Inside a robot's hollow forearm joint, a thick torch cable must not rub on four thin motor leads. This part keeps them apart and turns with the forearm, ±150°.

Distances run rearward from the floor of a 76 mm recess in the forearm.

- The recess has two M4 threads, opposite each other on a 64 mm circle. Ahead of its floor, a 50 mm hole goes 8.5 mm on into the forearm.
- A hollow shaft of 50 mm bore covers 6.5 to 76.5 mm and turns with the forearm; its end enters the recess.
- Torch cable: 22 mm, through the middle, sliding.
- Leads: 6, 5, 6 and 5 mm, side by side at 20° steps, centred midway between the two threads, passing through the same shaft. Behind it they roll round the part, between 94 and 121 mm.
- The feeder's socket begins at 131.5 mm.
- Dry, up to 50 °C.
- Quantity: 300 a year.

Everything must share a 50 mm bore. A tube of 36 mm outside and 32 inside leaves 5 mm round the torch cable and 7 mm outside for the 6 mm leads.

It runs from 8.5 mm ahead of the recess floor, lining the forearm's hole, to 123.5 mm behind it. That carries it past the rolling leads, which would otherwise rub on the torch cable, and still 8 mm short of the feeder.

A 3 mm flange takes the two screws. A collar of 49.4 mm, from 67.5 to 77.5 mm, steadies the long end in the shaft's mouth. Flange and collar are slotted from the outside, one slot per lead, so leads are laid in sideways and held at their angles.

Undercut slots at four angles round a thin tube would need a mould with slides, which 300 a year does not repay. Printed PA12 needs no tool, insulates, and is kind to cable jackets.

CAD program (FreeCAD, mm):

```python
"""Guide tube. z points rearward, and the recess floor lies at z = -53.5."""

import math

import FreeCAD as App
import Part
from FreeCAD import Vector

CLEAR = {3: 3.4, 4: 4.5, 5: 5.5, 6: 6.6, 8: 9, 10: 11}  # ISO 273 medium
LEAD_IN = 0.5


def polar(r, degrees):
    return r * math.cos(math.radians(degrees)), r * math.sin(math.radians(degrees))


def circle(count, pcd, start=None):
    """A bolt circle; without a start angle the holes straddle the x axis."""
    return [polar(pcd / 2, (180 / count if start is None else start) + 360 * k / count) for k in range(count)]


SMALL_POWER_D = 6
SIGNAL_D = 5

LEADS = {"J5 power": SMALL_POWER_D, "J5 encoder": SIGNAL_D, "J6 power": SMALL_POWER_D, "J6 encoder": SIGNAL_D}
GUIDE_LANE_R, GUIDE_LANES = 21.5, {"J6 power": -105, "J6 encoder": -125, "J5 power": -145, "J5 encoder": -165}  # where the leads' middles lie outside this tube: radius and angles
ROOT_X = -281  # the forearm's root face
J4_WALL = (-238, -212)  # measured along the arm, as ROOT_X is; this part's z = 0 lies at the first
BORE = 50  # of the hollow shaft; this tube leaves 32 of it to the torch cable
ROOT_PILOT = (76, 4)
ROOT_Z = ROOT_X - J4_WALL[0]
ROOT_T = 19
GUIDE_D, GUIDE_BORE, GUIDE_SUNK, GUIDE_FLANGE_T, GUIDE_COLLAR, GUIDE_END = 36, 32, 10.5, 3, (14, 24), 70
GUIDE_Z = ROOT_Z - GUIDE_SUNK
GUIDE_TUBE = [(GUIDE_BORE, ROOT_Z - ROOT_T, 1), (GUIDE_D, ROOT_Z - ROOT_T), (GUIDE_D, GUIDE_Z), (ROOT_PILOT[0] - 0.6, GUIDE_Z, LEAD_IN), (ROOT_PILOT[0] - 0.6, GUIDE_Z + GUIDE_FLANGE_T), (GUIDE_D, GUIDE_Z + GUIDE_FLANGE_T),
              (GUIDE_D, GUIDE_COLLAR[0]), (BORE - 0.6, GUIDE_COLLAR[0], 1), (BORE - 0.6, GUIDE_COLLAR[1], 1), (GUIDE_D, GUIDE_COLLAR[1]), (GUIDE_D, GUIDE_END), (GUIDE_BORE, GUIDE_END, 1)]
GUIDE_TAPS = circle(2, 64, 135)


def chamfered(profile):
    """The corners (r, 0, z) of a closed turned profile whose points are (d, z) or (d, z, chamfer)."""
    points, out = [Vector(p[0] / 2, 0, p[1]) for p in profile], []
    for k, p in enumerate(profile):
        if len(p) > 2:
            for step in (-1, 1):
                way = points[(k + step) % len(points)] - points[k]
                out.append(points[k] + way * (p[2] / way.Length))
        else:
            out.append(points[k])
    return out


def turned(profile):
    """The solid of a closed profile about z."""
    corners = chamfered(profile)
    face = Part.Face(Part.makePolygon(corners + corners[:1]))
    return face.revolve(Vector(0, 0, 0), Vector(0, 0, 1), 360)


def slot(start, length, d, angle, z, height):
    """A radial slot; start is the radius of its inner end's centre."""
    end, r = start + length, d / 2
    wire = Part.Wire([
        Part.LineSegment(Vector(start, -r, z), Vector(end, -r, z)).toShape(),
        Part.Arc(Vector(end, -r, z), Vector(end + r, 0, z), Vector(end, r, z)).toShape(),
        Part.LineSegment(Vector(end, r, z), Vector(start, r, z)).toShape(),
        Part.Arc(Vector(start, r, z), Vector(start - r, 0, z), Vector(start, -r, z)).toShape(),
    ])
    solid = Part.Face(wire).extrude(Vector(0, 0, height))
    solid.rotate(Vector(0, 0, 0), Vector(0, 0, 1), angle)
    return solid


part = turned(GUIDE_TUBE)
for name, angle in GUIDE_LANES.items():
    part = part.cut(slot(GUIDE_LANE_R, 20, LEADS[name], angle, GUIDE_Z, GUIDE_COLLAR[1] - GUIDE_Z))
for x, y in GUIDE_TAPS:
    part = part.cut(Part.makeCylinder(CLEAR[4] / 2, GUIDE_FLANGE_T + 2, Vector(x, y, GUIDE_Z - 1)))

result = part
Part.show(result)
```
